This is the lower half of the body of a forearm-worn toy claw, 60,000 a year; positions are from the axis of its side hubs (minus is ahead) and from the centre line, heights from the seam with the upper half. It carries four link journals, 6 mm thick and 7 long with shoulders 17.5 below the seam, at -73/±25 and -47/±32, each with 60 N sideways; a slider 8.6 below the seam, guided at 13/0, whose two push rods lie 11.8 below the seam on pins that travel from 6/±7 to -16/±7; and a tail floor lapping in 14 below the seam, screwed at 50/±22. Screws join the upper half's 5.4 mm bosses at 37/±35, and a driver must reach the screws of the hood on top, at 28/±34 and 39/±23, from below. 10 mm quarter-turn pins with 4 mm lugs, 15.2 across, lock the nose at -63/0, with the lugs 19.8 below the seam, and, 14 below the seam, both hubs on flanks 100 apart, beside 8 mm pegs at ±17. The open jaws' cranks lie across the flanks with rear edges at -42.4, and knocks on the jaws must stop there.

The deck has to hold many bearings in line and take knocks, so it is one ABS moulding: a tub 33 mm deep with 1.8 mm walls.

The link posts are tubes with walls of about 1.7 mm round 6.2 mm sockets. With 60 N acting about 8.7 mm above the foot, where the bore is only 5.3 mm, they see 60 × 8.7 / 83 = 6.3 MPa. A 1.4 mm pad thickens the floor under each pair. Left whole, each pad's front end would jut up to 2.5 mm out through the nose's wall and catch in the mould, so the pads are trimmed to end inside the 1.8 mm wall.

The nose is cut open for the links. The cut ends in a step at -42.2, about 0.2 mm behind the cranks, so a push on a jaw goes into the flank.

Hollow wells bring the joining screws up to the seam, so that 8 mm screws do for a 33 mm deep tub. The quarter-turn pins ride over two 0.55 mm ribs and rest between them. One slide in each flank cores the hub's keyhole and peg holes; everything else leaves along the mould's opening. For that the ribs on the flanks run 0.8 mm into the floor, as even a 0.2 mm slit under their ends would hold the part on the core.

The model, in CadQuery:

```python
"""Lower deck. x = 0 lies 7 ahead of the hubs' axis, and z = 0 is the seam.
JAW_Z, HUB_Z, PUSH_ROD_Z and SLIDER_Z count from a level SEAM_Z below the seam."""

import math
import cadquery as cq

WALL, DRAFT, PLAY = 1.8, 1, 0.2
PILOT, CLEARANCE, BOSS, COUNTERBORE = 2.1, 3, 5.6, 5.6
LEAD_IN = 0.6
COLLAR = 2.5
COLLAR_WALL = 1.4
GRIP_STROKE, LOST_STROKE = 15, 3  # of the hand grip, whose water drives the slider; some of the stroke is lost on the way
STROKE = 2 * GRIP_STROKE - LOST_STROKE
SEAM_Z = 119
PIVOT_X, PIVOT_Y, JAW_Z = -66, 25, 105  # post of the right jaw's front link
LINK_STEP = (26, 7)
TOE_IN = 0.8  # the jaw's pins stand so much further apart than the posts, so that the pads meet tip first in spite of the play
CRANK_X, CRANK_Y = PIVOT_X + LINK_STEP[0], PIVOT_Y + LINK_STEP[1]
CRANK_R, CRANK_ANGLE, PUSH_ROD, SLIDER_PIN_Y = 13, -2, 47, 7
CRANK_PIN = cq.Vector(CRANK_R * math.cos(math.radians(CRANK_ANGLE)), CRANK_R * math.sin(math.radians(CRANK_ANGLE)), 0)
PUSH_ROD_ANGLE = math.degrees(math.asin((CRANK_Y + CRANK_PIN.y - SLIDER_PIN_Y) / PUSH_ROD))
SLIDER_PIN_X = CRANK_X + CRANK_PIN.x + PUSH_ROD * math.cos(math.radians(PUSH_ROD_ANGLE))
HUB_X = 7
HUB_Z = 105
BELLY = -33
CHIN = -27
TRAY_FLOOR = -14
FLANK_Y = 50
WAIST_Y = 41
SHOULDER_X = 60
WAIST_X = 64
MOUTH_X = -31.5
LOCK_X = -56
NOSE = [(-83, 0, 100), (-65.5, 48, 8), (-33, 48.5), (-27, FLANK_Y)]
DECK_SCREWS = [(44, 35), (44, -35)]
LAP_SCREWS = [(57, 22), (57, -22)]  # the tray's floor laps into the lower deck
GUIDE_XS, GUIDE_D = (20, 78), 5
PIVOT_D, JOURNAL, POST_D, LINK_HUB, POST_PAD = 6, 7, 9.6, 7, 1.4
PIVOTS, CRANK_PIVOTS = [(PIVOT_X, PIVOT_Y), (PIVOT_X, -PIVOT_Y)], [(CRANK_X, CRANK_Y), (CRANK_X, -CRANK_Y)]
LOCK_SHANK = 10
LOCK_GRIP = 25
LUG_R = 7.6
LUG_WIDTH = 4
CLICK = 0.55
NOSE_LOCK_Z = 5.2
HUB_PEGS, HUB_PEG_D = [(HUB_X - 17, HUB_Z), (HUB_X + 17, HUB_Z)], 8
LINK = 4
LINK_WIDTH = 8.4
SLIDER = 3
PUSH_ROD_Z = JAW_Z + LINK / 2 + PLAY
CRANK_STOP_X = CRANK_X + TOE_IN / 2 + LINK_WIDTH / 2 + PLAY  # the open jaws' cranks lean on the lower deck's flanks here
SLIDER_Z = PUSH_ROD_Z + SLIDER + PLAY
HOOD_SCREWS = [(35, 34), (35, -34), (46, 23), (46, -23)]


def outline(corners, z, inset=0.0):
    """A ring at height z through corners (x, y) or (x, y, radius), set in by inset.
    A sharp corner gives its point, a round one the start, middle, centre and end of its arc."""
    points = [cq.Vector(c[0], c[1], z) for c in corners]
    sense = math.copysign(1, sum(a.cross(b).z for a, b in zip(points, points[1:] + points[:1])))
    ring = []
    for k, corner in enumerate(corners):
        come = (points[k] - points[k - 1]).normalized()
        go = (points[(k + 1) % len(points)] - points[k]).normalized()
        turn = math.atan2(come.cross(go).z, come.dot(go))
        at = points[k] + cq.Vector(0, 0, sense).cross(come + go) * (inset / (1 + come.dot(go)))
        if len(corner) > 2:
            r = corner[2] - inset * math.copysign(1, turn * sense)
            run, reach = r * math.tan(abs(turn) / 2), r / math.cos(turn / 2)
            inward = (go - come).normalized()
            ring.append((at - come * run, at + inward * (reach - r), at + inward * reach, at + go * run))
        else:
            ring.append((at,))
    return ring


def cap(ring):
    """The flat face within a ring."""
    edges = []
    for here, there in zip(ring, ring[1:] + ring[:1]):
        if len(here) > 1:
            edges.append(cq.Edge.makeThreePointArc(here[0], here[1], here[-1]))
        if (there[0] - here[-1]).Length > 1e-5:
            edges.append(cq.Edge.makeLine(here[-1], there[0]))
    return cq.Face.makeFromWires(cq.Wire.assembleEdges(edges))


def flat(*points):
    return cq.Face.makeFromWires(cq.Wire.makePolygon(points, close=True))


def sides(low, high):
    """The leaning faces between two rings: flats, and cones at the round corners."""
    faces = []
    for k in range(len(low)):
        a, b, c, d = low[k - 1], low[k], high[k], high[k - 1]
        if (b[0] - a[-1]).Length > 1e-5:
            faces.append(flat(a[-1], b[0], c[0], d[-1]))
        if len(b) > 1:
            start, _, centre, end = b
            axis = (start - centre).cross(end - centre).normalized()
            angle = math.degrees((start - centre).getAngle(end - centre))
            wedge = cq.Solid.revolve(flat(centre, start, c[0], c[2]), angle, centre, centre + axis)
            faces += [f for f in wedge.Faces() if f.geomType() == "CONE"]
    return faces


def prism(corners, z0, z1, draft=DRAFT, edge=0.0, wall=0.0):
    """A drafted extrusion with a chamfer of edge round its far face. With wall: the room inside it."""
    way = math.copysign(1, z1 - z0)
    z1, edge = z1 - way * wall, max(edge - 0.6 * wall, 0)
    lean = (abs(z1 - z0) - edge) * math.tan(math.radians(draft))
    rings = [outline(corners, z0, wall), outline(corners, z1 - way * edge, wall + lean)]
    if edge:
        rings.append(outline(corners, z1, wall + lean + edge))
    faces = [cap(rings[0]), cap(rings[-1])]
    for low, high in zip(rings, rings[1:]):
        faces += sides(low, high)
    return cq.Workplane(obj=cq.Solid.makeSolid(cq.Shell.makeShell(faces)))


def whole(half):
    """Both sides of an outline that is symmetric about y = 0."""
    return half + [(x, -y, *r) for x, y, *r in half if y][::-1]


def slot(a, b, width):
    """Corners of a round-ended slot between two centres."""
    a, b = cq.Vector(*a), cq.Vector(*b)
    along = (b - a).normalized() * (width / 2)
    across = cq.Vector(-along.y, along.x, 0)
    return [(p.x, p.y, width / 2) for p in (a - along - across, b + along - across, b + along + across, a - along + across)]


def spread(shape, places):
    return cq.Workplane("XY").pushPoints(places).eachpoint(lambda loc: shape.moved(loc))


def pins(places, d, z0, z1, draft=0.5):
    """Rounds of diameter d at z0 that taper toward z1."""
    length, foot, way = abs(z1 - z0), cq.Vector(0, 0, z0), cq.Vector(0, 0, math.copysign(1, z1 - z0))
    if draft:
        shape = cq.Solid.makeCone(d / 2, d / 2 - length * math.tan(math.radians(draft)), length, foot, way)
    else:
        shape = cq.Solid.makeCylinder(d / 2, length, foot, way)
    return spread(shape, places)


def turned(profile, places):
    """The profile (r, z) revolved about upright axes."""
    return spread(cq.Workplane("XZ").polyline(profile).close().revolve(360, (0, 0, 0), (0, 1, 0)).val(), places)


def collars(places, d, z0, z1):
    """Rings with a lead-in, which take the ends of bosses of diameter d."""
    r, way = (d + PLAY) / 2, math.copysign(1, z1 - z0)
    return turned([(r, z0), (r + COLLAR_WALL, z0), (r + COLLAR_WALL - 0.05, z1), (r + LEAD_IN, z1), (r, z1 - way * LEAD_IN)], places)


def sockets(places, d, depth, mouth, end):
    """Bores with a lead-in, tapered like their journals of diameter d; beyond depth they are cored narrower."""
    r, way = (d + PLAY) / 2, math.copysign(1, end - mouth)
    return turned([(0, mouth), (r + LEAD_IN, mouth), (r, mouth + way * LEAD_IN), (r - depth / 100, mouth + way * depth), (r - 0.3, mouth + way * depth), (r - 0.5, end), (0, end)], places)


def keyhole(plane, origin, depth):
    """The opening that a lock cap's shank and lugs pass, with the lugs along x."""
    shank = cq.Workplane(plane, origin=origin).circle(LOCK_SHANK / 2 + PLAY).extrude(depth)
    lugs = cq.Workplane(plane, origin=origin).rect(2 * (LUG_R + PLAY), LUG_WIDTH + 2 * PLAY).extrude(depth)
    return shank.union(lugs)


def click_ribs():
    """Sections (across, height) of the two ribs that a lock cap's lugs ride over and come to rest between."""
    foot = LUG_WIDTH / 2 - 0.1
    return [[(side * (foot + x), z) for x, z in ((-0.5, -0.3), (0.8, CLICK), (1.2, CLICK), (2.5, -0.3))] for side in (1, -1)]


plan = whole(NOSE[:2] + [(CRANK_STOP_X - 10, NOSE[2][1]), (CRANK_STOP_X - 4, FLANK_Y), (SHOULDER_X, FLANK_Y), (WAIST_X - PLAY, WAIST_Y + 0.4)])
shoulder, lock_top = JAW_Z - LINK_HUB / 2 - PLAY - SEAM_Z, NOSE_LOCK_Z - LOCK_GRIP + WALL + 0.1
deck = prism(plan, 0, BELLY, edge=1.5).cut(prism(plan, 0, BELLY, edge=1.5, wall=WALL))

# open nose for the jaws' links; a step in its edge stops the cranks, and keeps a knock on a jaw off the push rod's pins
step = PUSH_ROD_Z - 3 * PLAY - SEAM_Z  # the push rods' eyes pass over it
mouth = (
    cq.Workplane("XZ")
    .polyline([(-90, CHIN), (CRANK_STOP_X - 0.3, CHIN), (CRANK_STOP_X, step), (MOUTH_X - 0.3, step), (MOUTH_X, 1), (-90, 1)])
    .close()
    .extrude(60, both=True)
    .edges(cq.selectors.NearestToPointSelector((CRANK_STOP_X - 0.3, 0, CHIN)))
    .fillet(3)
)
deck = deck.cut(mouth)

# the tail tray lies in the notch of the rear wall
low_y, high_y = WAIST_Y - WALL - 0.3, WAIST_Y - WALL
notch = (
    cq.Workplane("YZ", origin=(SHOULDER_X - 2, 0, 0))
    .polyline([(-low_y, TRAY_FLOOR), (low_y, TRAY_FLOOR), (high_y, 1), (-high_y, 1)])
    .close()
    .extrude(WAIST_X - SHOULDER_X + 3)
)
deck = deck.cut(notch)

# pads under the links' posts, trimmed to end inside the nose's wall
within = prism(plan, 0, BELLY, wall=WALL / 2)
for pair in zip(PIVOTS, CRANK_PIVOTS):
    deck = deck.union(prism(slot(*pair, 2 * POST_D - 2), BELLY + 1, BELLY + WALL + POST_PAD, 20).intersect(within))
deck = deck.union(pins(PIVOTS + CRANK_PIVOTS, POST_D + 0.2, BELLY + 1, shoulder))
deck = deck.cut(sockets(PIVOTS + CRANK_PIVOTS, PIVOT_D, JOURNAL + 0.4, shoulder, BELLY + WALL))

# rails under the push rods
rail_x = SLIDER_PIN_X - STROKE / 2
rails = (
    cq.Workplane("XY", origin=(0, 0, BELLY + 1))
    .pushPoints([(rail_x, SLIDER_PIN_Y), (rail_x, -SLIDER_PIN_Y)])
    .rect(STROKE + 8, 1.6)
    .extrude(PUSH_ROD_Z - PLAY - SEAM_Z - BELLY - 1, taper=0.5)
)
deck = deck.union(rails)

deck = deck.union(pins([(LOCK_X, 0)], 2 * LUG_R + 5, BELLY + 1, lock_top))
deck = deck.cut(pins([(LOCK_X, 0)], 2 * LUG_R + 1.4, BELLY, lock_top - WALL))
for rib in click_ribs():
    deck = deck.union(
        cq.Workplane("XZ")
        .polyline([(LOCK_X + x, lock_top - WALL - z) for x, z in rib])
        .close()
        .extrude(LUG_R + 0.8, both=True)
    )
    for side in (1, -1):
        wall = cq.Plane((HUB_X, side * (FLANK_Y - WALL), 0), (1, 0, 0), (0, side * math.tan(math.radians(DRAFT)), 1))
        deck = deck.union(
            cq.Workplane(wall)
            .workplane(offset=BELLY + 1)  # from within the floor, so that no slit is left
            .polyline([(x, -side * z) for x, z in rib])
            .close()
            .extrude(HUB_Z - SEAM_Z + LUG_R - BELLY)
        )
deck = deck.cut(keyhole("XY", (LOCK_X, 0, BELLY), -BELLY))

# the slider rides on the guide post's shoulder; its pin ends in a socket of the upper deck
guide, seat = [(GUIDE_XS[0], 0)], SLIDER_Z - SEAM_Z - 0.1
deck = deck.union(pins(guide, POST_D - 0.6, BELLY + 1, seat))
deck = deck.union(turned([(0, seat), (GUIDE_D / 2, seat), (GUIDE_D / 2 - 0.06, seat + 5.8), (GUIDE_D / 2 - LEAD_IN, seat + 6.8), (0, seat + 6.8)], guide))
deck = deck.cut(pins(guide, POST_D - 4.2, BELLY, seat - WALL))
deck = deck.cut(pins(guide, GUIDE_D - 2.6, seat - WALL, seat + 5, draft=0.6))

# hollow posts from the floor up to the seam, for screws driven from below
deck = deck.union(pins(DECK_SCREWS, COUNTERBORE + 4, BELLY + 1, 0))
deck = deck.cut(pins(DECK_SCREWS, COUNTERBORE + 0.5, BELLY, -WALL))
deck = deck.cut(pins(DECK_SCREWS, CLEARANCE, -WALL - 1, 0, draft=0))
deck = deck.union(collars(DECK_SCREWS, BOSS - PLAY, 0, COLLAR))

deck = deck.union(pins(LAP_SCREWS, BOSS + 0.3, BELLY + 1, TRAY_FLOOR))
for x, y in LAP_SCREWS:
    deck = deck.union(
        cq.Workplane("XY", origin=((x + 2 + WAIST_X - 1.5) / 2, y, BELLY + 1))
        .rect(WAIST_X - 1.5 - (x + 2), 1.6)
        .extrude(TRAY_FLOOR - COLLAR - PLAY - BELLY - 1, taper=0.5)
    )
deck = deck.cut(pins(LAP_SCREWS, PILOT, TRAY_FLOOR, TRAY_FLOOR - 7.2, draft=0))
deck = deck.cut(pins(LAP_SCREWS, CLEARANCE, BELLY, TRAY_FLOOR - 7.2 - WALL, draft=0.6))
deck = deck.cut(pins(HOOD_SCREWS, COUNTERBORE, BELLY, BELLY + WALL, draft=0))  # a driver reaches the hood's screws through these

# the keyhole and peg holes of the hubs, through both flanks
inside = FLANK_Y - WALL - CLICK - 0.6
for side in (1, -1):
    origin, depth = (HUB_X, -side * inside, HUB_Z - SEAM_Z), side * (FLANK_Y + 1 - inside)
    deck = deck.cut(keyhole("XZ", origin, depth))
    deck = deck.cut(
        cq.Workplane("XZ", origin=origin)
        .pushPoints([(x - HUB_X, z - HUB_Z) for x, z in HUB_PEGS])
        .circle((HUB_PEG_D + PLAY) / 2)
        .extrude(depth)
    )

result = deck
```
